We need a holder for the steering servo of a model car, 2,000 a year. The servo lies on its side on the car's flat floor, output shaft forward.

Datum: floor top, the middle of the servo's body, and the front axle. The body is 40.3 wide as it lies, 20 high and 36.6 long, and its rear end is 34.1 mm behind the axle. The rear faces of its mounting ears are 7.5 behind the axle. The ears have holes for M3 at 24 mm either side, 5 above and 5 below the shaft, which should be about 12 mm above the floor. The floor has M3 holes 24 either side, at 15 and 25 behind the axle. A circuit board hangs 26 mm above the floor.

Worst load: with a wheel jammed, the steering link pulls sideways with 210 N, 24.4 mm ahead of the ears' rear faces.

The servo's ears stand upright and the floor is flat, so a folded sheet joins them directly. I use 2 mm 5052-H32, laser-cut and bent. The base lies under the servo and sets the shaft at 12 mm.

Two ears, each 8 mm wide, rise either side of the body and take the M3 screws. A third leaf, 41 mm wide, stands 2.4 mm behind the servo. All three are 22 mm high, 4 below the circuit board.

The jammed wheel decides the strength. 210 N at 24.4 mm is 5.1 N m, or 107 N on each ear over the 48 mm span. At the foot of its bend, 11 mm below the shaft, an ear takes 1.2 N m on 8 x 2 mm: about 220 MPa against a yield near 190. In this rare case its skin yields, but folding it would take about 1.5 N m.

The holes beside the bends are drilled after bending, so they stay round and in place. The base also has three 8 mm holes and nine of 3 mm. It is anodised black.

The part in CadQuery (millimetres):

```python
"""Servo bracket."""

import math

import cadquery as cq

SIDES = (1, -1)
SHEET, BEND_R = 2, 2
FLOOR_Z = 18
FLOOR_TOP = FLOOR_Z + SHEET
M3_CLEAR = 3.4
SERVO_WIDE = 20
SERVO_X = 10
EAR_HOLE_X = 24
EAR_HOLE_Y = 5
BRACKET_FRONT, BRACKET_BACK, BRACKET_X, BRACKET_EAR, BRACKET_HIGH = 7.5, 38.5, 28.5, 8, 22
BRACKET_ROWS = (15, 25)
BRACKET_HOLES = [(SERVO_X + side * EAR_HOLE_X, y) for side in SIDES for y in BRACKET_ROWS]
SERVO_Z = FLOOR_TOP + SHEET + SERVO_WIDE / 2
SERVO_HOLES = [(SERVO_X + side * EAR_HOLE_X, SERVO_Z + up * EAR_HOLE_Y) for side in SIDES for up in SIDES]
PILOT_D = 8


def mirrored(half):
    """The corners of a left half, followed by those of the right half."""
    return half + [(-x, *rest) for x, *rest in reversed(half)]


def bracket_base():
    """The bracket's base between its bends, about the servo's middle, with the hole pattern of a servo horn."""
    knee, inner = SHEET + BEND_R, BRACKET_X - BRACKET_EAR
    half = [(inner - 2.5, 2, 2), (inner - 2.5, BRACKET_FRONT + knee + 2.2, 1), (inner, BRACKET_FRONT + knee + 2.2, 1), (inner, BRACKET_FRONT + knee),
            (BRACKET_X, BRACKET_FRONT + knee), (BRACKET_X, 30.5, 2), (inner, 30.5, 1), (inner, BRACKET_BACK - knee)]
    corners = mirrored(half)
    base = cq.Workplane("XY").polyline([corner[:2] for corner in corners]).close().extrude(SHEET)
    for x, y, *radius in corners:
        if radius:
            corner = cq.selectors.NearestToPointSelector((x, y, SHEET / 2))
            base = base.edges("|Z").edges(corner).fillet(radius[0])
    pilots = (
        cq.Workplane("XY")
        .pushPoints([(0, 25), (-10.5, 14.5), (10.5, 14.5)])
        .circle(PILOT_D / 2)
        .extrude(SHEET)
    )
    screws = (
        cq.Workplane("XY")
        .pushPoints([(0, 18)] + mirrored([(7, 25), (10.5, 21.5), (3.5, 14.5), (10.5, 7.5)]))
        .circle(3 / 2)
        .extrude(SHEET)
    )
    return base.cut(pilots).cut(screws)


def bracket_leaf(wide, y, inward):
    """An ear or the back of the bracket with its bend, its outer face at y and the base lying inward of it."""
    knee = SHEET + BEND_R
    centre = y + inward * knee
    slant = math.sqrt(0.5)
    return (
        cq.Workplane("YZ")
        .moveTo(centre, 0)
        .threePointArc((centre - inward * knee * slant, knee - knee * slant), (y, knee))
        .lineTo(y, BRACKET_HIGH)
        .lineTo(y + inward * SHEET, BRACKET_HIGH)
        .lineTo(y + inward * SHEET, knee)
        .threePointArc((centre - inward * BEND_R * slant, knee - BEND_R * slant), (centre, SHEET))
        .close()
        .extrude(wide / 2, both=True)
        .edges("|Y and >Z")
        .fillet(2)
    )


back = 2 * (BRACKET_X - BRACKET_EAR)
part = bracket_base()
for side in SIDES:
    x = side * (BRACKET_X - BRACKET_EAR / 2)
    part = part.union(bracket_leaf(BRACKET_EAR, BRACKET_FRONT, 1).translate((x, 0, 0)))
part = part.union(bracket_leaf(back, BRACKET_BACK, -1))

base_holes = (
    cq.Workplane("XY")
    .pushPoints([(x - SERVO_X, y) for x, y in BRACKET_HOLES])
    .circle(M3_CLEAR / 2)
    .extrude(SHEET)
)
ear_holes = (
    cq.Workplane("XZ", origin=(0, BRACKET_FRONT, 0))
    .pushPoints([(x - SERVO_X, z - FLOOR_TOP) for x, z in SERVO_HOLES])
    .circle(M3_CLEAR / 2)
    .extrude(-SHEET)
)

result = part.cut(base_holes).cut(ear_holes)
```
